The plate that closes a robot joint's motor also carries the rear bearing and the brake. Datum: its outer face z = 0, the motor at negative z.

1. Motor housing: rim at z = −4, bore Ø70, outside Ø77.96. Six M2 screws at radius 37: 30°, 90°, 150°, 210°, 270° and 340°.
2. Bearing: Ø37 × 7, from z = −10 to −3. It must slide; a wave spring 1.5 mm high pushes it with 20 N.
3. Sensor carrier on top: three M2.5 screws at radius 27.5, at 60°, 180° and 300°; two 2.5 mm dowels, 4 deep, at x, y = 9.42, 26.32 and 18.08, −21.32.
4. Brake pin: Ø5, at radius 26, 120°, sliding in a hard Ø7 × 4 bush; 35 N sideways.
5. Motor leads, 1.8 mm thick with plugs already on, leave at radius 27.5, 232°, through a slit rubber grommet, Ø5 inside, Ø7 outside and 6 mm long.
6. Windings end at z = −11.5.
7. Make 1,200 a year.

The bearing must float, so its seat may not shrink when the plate goes in. That sets the main fit: the pilot is Ø70.01 in a Ø70 bore, only 0.01 mm tight and 2 mm long, and the six screws draw it home. The seat itself is Ø37.01.

The plate is turned from 6061-T6, then drilled, reamed and tapped, and the slot for the leads is milled. It is 4 mm thick at the rim and 6 mm inside the pilot, which gives the carrier's screws 6 mm of thread. A boss with a 2 mm wall reaches down to z = −10 round the bearing. A 1.5 mm shoulder above backs the spring.

The brake's bush rests on a 2 mm floor with a Ø5.5 hole for the pin.

Plugs would not pass a hole sized for the leads. A 3 mm slot therefore runs from the Ø7 lead hole to the rim, and the leads are laid in sideways.

CAD program (build123d, mm):

```python
"""Large rear plate."""

from dataclasses import dataclass
from build123d import *

CLEARANCE = {2: 2.2, 2.5: 2.7, 3: 3.4}
CSK_HEAD = {2.5: 5.6, 3: 6.72}
LEAD_IN, EDGE = 0.5, 0.3
PILOT = 0.01  # on the diameter: the floating bearing's play in its seat


@dataclass(frozen=True)
class Rear:
    """Brake, encoders and drive board behind a motor: one set for J1 to J3, one for the wrist"""
    name: str
    shaft_end: float
    shaft_bore: float
    tube_d: float
    tube_bore: float
    hub_d: float
    wheel_d: float
    encoder_d: float
    station: float  # radius of the brake pin and the read heads
    notch_r: float  # radius at which the cap posts pass the board
    plug_r: float  # radius at which the power wires from the tube enter their plug
    phase_wire: float
    bearing: tuple  # of the wire tube: number, bore, over the inner ring, outside, width

    ring_d = property(lambda r: r.hub_d + 8)
    leg_r = property(lambda r: r.station + 1.5)
    wall_r = property(lambda r: r.station - 1.5)
    carrier_r = property(lambda r: r.notch_r - 5)
    board_r = property(lambda r: r.notch_r - 0.5)
    tie_r = property(lambda r: r.plug_r - 4.5)


ARM = Rear("Arm", 19, 16, 15, 12, 23, 45, 39, 26, 36.5, 13.5, 1.8, (6702, 15, 16.8, 21, 4))


@dataclass(frozen=True)
class Size:
    """A joint: z along its axis toward the cap, x along the side port, the origin where the two cross."""
    name: str
    body_d: float
    port_d: float
    nose: float
    port: float
    rim: float
    top: float
    crown: float
    cap_angles: tuple
    cap_screw_r: float
    notch: float  # how far below the top the cap's screws seat
    lip: float
    gap: float
    lip_d: float
    seat_d: float
    seat: float
    cup_d: float
    screw: float
    screws: int
    frame: int
    reducer_d: float
    reducer: float
    spline_d: float
    spline: float
    flex_d: float
    brim_bore: float
    output_circle: float
    output_screws: int
    fixed_screws: int
    fixed_length: int
    flange: float
    stator_d: float
    stack: float
    air_d: float
    magnet_bore: float
    bearing: tuple  # number, bore, over the inner ring, outside, width
    wave_free: float  # free height of the wave spring that preloads the rotor's bearings
    clutch: tuple  # its wave spring: strip, and N as fitted
    rear: Rear

    nose_d = property(lambda s: s.port_d + 0.5)
    mouth = property(lambda s: s.port + s.lip)
    output = property(lambda s: s.nose + s.gap)
    spline_z = property(lambda s: 2 - s.nose)
    ring_z = property(lambda s: s.spline_z + s.spline + 1)
    brim_z = property(lambda s: s.spline_z + s.reducer)
    floor_z = property(lambda s: s.brim_z + s.flange)
    stack_z = property(lambda s: s.floor_z + 1.5 + WINDING)
    plate_z = property(lambda s: s.top - REAR_ROOM)
    lug_z = property(lambda s: s.top - LUG_BELOW)
    cap_post = property(lambda s: LUG_BELOW - s.notch - CAP_WALL)
    bore_ring_z = property(lambda s: s.floor_z - GROOVE_LAND - RETAINER)
    front_bearing_z = property(lambda s: s.bore_ring_z - s.bearing[4])
    rear_bearing_z = property(lambda s: s.plate_z - SHOULDER - WAVE_GAP - s.bearing[4])
    mouth_z = property(lambda s: s.spline_z - WEB - 1.5)  # of the wire tube
    fixed_circle = property(lambda s: s.reducer_d - 6)
    spline_o_ring = property(lambda s: (min(s.flex_d + 2, s.output_circle - 7), 1))  # bore and cord; both lie inside their screw circles
    brim_o_ring = property(lambda s: (s.fixed_circle - 11, 1.5))
    motor_d = property(lambda s: s.stator_d + 8)
    seal = property(lambda s: 3 if s.reducer_d - s.seat_d < 8 else 4)
    screw_z = property(lambda s: -CSK_HEAD[s.screw] / 2 - 0.35)


LARGE = Size("Large", body_d=98.5, port_d=97, nose=58, port=59, rim=41.5, top=66, crown=0, cap_angles=(45, 135, 225, 315), cap_screw_r=42,
             notch=5.5, lip=8.5, gap=1.5, lip_d=87, seat_d=80, seat=15.5, cup_d=69, screw=3, screws=12,
             frame=20, reducer_d=90, reducer=29, spline_d=70, spline=7.5, flex_d=52, brim_bore=70, output_circle=62, output_screws=12,
             fixed_screws=12, fixed_length=30, flange=4, stator_d=70, stack=22, air_d=43, magnet_bore=32, bearing=(6805, 25, 28.8, 37, 7),
             wave_free=4.2, clutch=(0.45, 80), rear=ARM)
CAP_WALL = 2
LUG_BELOW = 37.5
WEB = 5
WINDING = 4
PLATE = 4
PLATE_PILOT = 2
REAR_ROOM = 46
PLATE_SCREW_ANGLES = (30, 90, 150, 210, 270, 340)
LEAD_HOLE = 7
LEAD_SLOT = 3
BRAKE_AT = 120
LEADS_AT = 232
LEG_ANGLES = (60, 180, 300)
SHOULDER = 1.5
WAVE_GAP = 1.5
PLATE_PRESS = 0.01  # on the diameter of the rear plate's pilot; any tighter, it would close the floating bearing's seat and swell the motor housing
GROOVE_LAND = 1.7
RETAINER = 0.8
PIN_D = 5
GUIDE_D = 7
GUIDE = 4
LEG_DOWEL = (2.5, 8)
DOWEL_ASIDE = 5
DOWN = (Align.CENTER, Align.CENTER, Align.MAX)


def section(*corners):
    """Half section for a revolve about z. A corner is (r, z), (r, z, chamfer) or (r, z, "R", radius)."""
    with BuildSketch() as outline:
        Polygon(*dict.fromkeys(c[:2] for c in corners), align=None)
        for r, z, *how in (c for c in corners if len(c) > 2):
            corner = outline.vertices().sort_by_distance((r, z, 0))[0]
            fillet(corner, how[1]) if how[0] == "R" else chamfer(corner, how[0])
    return Plane.XZ * outline.face()


def sink(d, depth):
    """A flat-bottomed hole from the current places downward."""
    Cylinder(d / 2, depth, align=DOWN, mode=Mode.SUBTRACT)


def polar(r, angle, z=0):
    return Rot(0, 0, angle) * Pos(r, 0, z)


def plate_screws(s, z):
    return [polar(s.stator_d / 2 + 2, a, z) for a in PLATE_SCREW_ANGLES]


def leg_screws(rear, z=0):
    return [polar(rear.leg_r, a, z) for a in LEG_ANGLES]


def leg_dowels(rear, z=0):
    return [at * Pos(0, DOWEL_ASIDE) for at in leg_screws(rear, z)[::2]]


s = LARGE

seat, pilot, r = (s.bearing[3] + PILOT) / 2, (s.stator_d + PLATE_PRESS) / 2, s.motor_d / 2 - 0.05
low, boss = -PLATE - PLATE_PILOT, s.rear_bearing_z - s.plate_z
with BuildPart() as piece:
    revolve(section((seat - 1.5, 0), (r, 0, LEAD_IN), (r, -PLATE), (pilot, -PLATE), (pilot, low, EDGE), (seat + 2, low), (seat + 2, boss), (seat, boss, LEAD_IN),
                    (seat, -SHOULDER), (seat - 1.5, -SHOULDER)), Axis.Z)
    with Locations(plate_screws(s, 0)):
        sink(CLEARANCE[2], PLATE)
    with Locations(leg_screws(s.rear)):
        sink(2.5, -low)
    with Locations(leg_dowels(s.rear)):
        sink(LEG_DOWEL[0], LEG_DOWEL[1] / 2)
    with Locations(polar(s.rear.station, BRAKE_AT)):
        sink(GUIDE_D, GUIDE)
        sink(PIN_D + 0.5, -low)
    # the motor's leads are laid in through the slot with their plugs on
    with Locations(polar(s.rear.leg_r, LEADS_AT)):
        sink(LEAD_HOLE, -low)
        Box(r, LEAD_SLOT, -low, align=(Align.MIN, Align.CENTER, Align.MAX), mode=Mode.SUBTRACT)

result = piece.part
```
